Four of these connect a 16 A mains switch to its harness, 4,000,000 a year, and half of them are fitted turned over. Measured from the switch's centre, each takes a 6.3 x 0.8 mm receptacle to IEC 61210 on a line 5.6 mm to the side, with its tip no more than 15.5 mm out, and carries a contact rivet (shank 1.45 mm, head 3 mm) at 4.9 mm to the side and 3.1 mm out; it passes a plastic side wall from 5.4 to 6.2 mm out, beside an end wall from 7.5 to 9.3 mm to the side. The receptacle pushes or pulls with 80 N and may press 10 N across the tip, the matching terminal across the centre must stay 3 mm away, and the air is damp.

The receptacle sets the thickness, so the whole piece is flat 0.8 mm brass, blanked in a progressive die. With no bends and a lead-in on both faces, one blank serves both hands.

The tab has 8 mm free. Behind it, ledges bear on the outside of the side wall when it is pushed. The neck through the wall is 3.6 mm wide: 16 A over 2.88 mm2 is 5.6 A/mm2. The 10 N load acts 9.3 mm from it and gives 93 / 0.384 = 242 MPa, so the strip is half hard.

Inside, the tang widens to 8.4 mm from the centre. It reaches 0.9 mm into the end wall, and its ledge there holds against pulling. It ends 1.6 mm from the centre line, 3.2 mm from its partner. Silver plating suits the copper rivet in damp air better than tin.

CAD program (OpenSCAD, mm):

```openscad
// Terminal. Tab with a tang that carries the fixed contact and is keyed in the base's side and end walls; turned over, it is the other hand.

$fn = 96;

EDGE_R = 0.4;
CORNER_R = 0.3;
SMALL_R = 0.2;
TAB_W = 6.3;
STRIP_T = 0.8;
TAB_FREE = 8;
TAB_HOLE_D = 1.8;
TAB_HOLE_BACK = 4.25;
TAB_CLIP = 1;
TAB_LEAD = 1.25;
TAB_BEVEL = 0.25;
TAB_PITCH = 11.2;
TAB_TIP_Y = 15.5;
SHOULDER = 0.5;
TANG_X = [3.4, 8.4];
TANG_END_Y = 1.6;
TANG_R = 1.4;
NECK_X = 7;
NECK_Y = 5.2;
POLE_X = 4.9;
TIP_Y = 3.1;
SHANK_D = 1.5;
BODY_L = 18.6;
BODY_W = 12.4;
SIDE_Y = BODY_W / 2;
TAB_HOLE = [TAB_PITCH / 2, TAB_HOLE_BACK - TAB_TIP_Y];
TIP = [POLE_X, -TIP_Y];
eps = 0.01;

function xy(corner) = [corner[0], corner[1]];
function unit(v) = v / norm(v);

// Points of the arc that rounds corner p between its neighbours a and b.
function corner_arc(a, p, b, radius) =
    let (
        d1 = unit(p - a),
        d2 = unit(b - p),
        turn = atan2(cross(d1, d2), d1 * d2),
        side = sign(turn),
        centre = p - d1 * radius * tan(abs(turn) / 2) + side * radius * [-d1[1], d1[0]],
        start = atan2(-side * d1[0], side * d1[1]),
        steps = ceil($fn * abs(turn) / 360)
    )
    [for (i = [0 : steps])
        let (angle = start + turn * i / steps)
        centre + radius * [cos(angle), sin(angle)]];

// A face from its corners [x, y, radius].
module rounded_outline(corners) {
    n = len(corners);
    polygon([
        for (i = [0 : n - 1])
            each corner_arc(
                xy(corners[(i + n - 1) % n]),
                xy(corners[i]),
                xy(corners[(i + 1) % n]),
                corners[i][2]
            )
    ]);
}

// Corners [x, y, radius] of the front right terminal.
function terminal_outline() =
    let (
        inner = (TAB_PITCH - TAB_W) / 2,
        outer = (TAB_PITCH + TAB_W) / 2,
        left = TANG_X[0],
        right = TANG_X[1],
        lead = TAB_LEAD - TAB_TIP_Y,
        root = TAB_FREE - TAB_TIP_Y
    )
    [
        [inner, lead, EDGE_R],
        [inner + TAB_CLIP, -TAB_TIP_Y, EDGE_R],
        [outer - TAB_CLIP, -TAB_TIP_Y, EDGE_R],
        [outer, lead, EDGE_R],
        [outer, root, SMALL_R],
        [outer + SHOULDER, root, SMALL_R],
        [outer + SHOULDER, -SIDE_Y, SMALL_R],
        [NECK_X, -SIDE_Y, CORNER_R],
        [NECK_X, -NECK_Y, CORNER_R],
        [right, -NECK_Y, SMALL_R],
        [right, -TANG_END_Y, EDGE_R],
        [left, -TANG_END_Y, TANG_R],
        [left, -SIDE_Y, CORNER_R],
        [inner, -SIDE_Y, SMALL_R]
    ];

module outline() {
    difference() {
        rounded_outline(terminal_outline());
        translate(TAB_HOLE) circle(d = TAB_HOLE_D);
        translate(TIP) circle(d = SHANK_D);
    }
}

module bevel() {
    slope = TAB_BEVEL / TAB_LEAD;
    translate([0, -TAB_TIP_Y, STRIP_T / 2])
        rotate([90, 0, 90])
            linear_extrude(height = BODY_L)
                polygon([
                    [-eps, -TAB_BEVEL - eps * slope],
                    [TAB_LEAD + eps / slope, eps],
                    [-eps, eps]
                ]);
}

module terminal() {
    difference() {
        linear_extrude(height = STRIP_T, center = true) outline();
        bevel();
        mirror([0, 0, 1]) bevel();
    }
}

terminal();
```
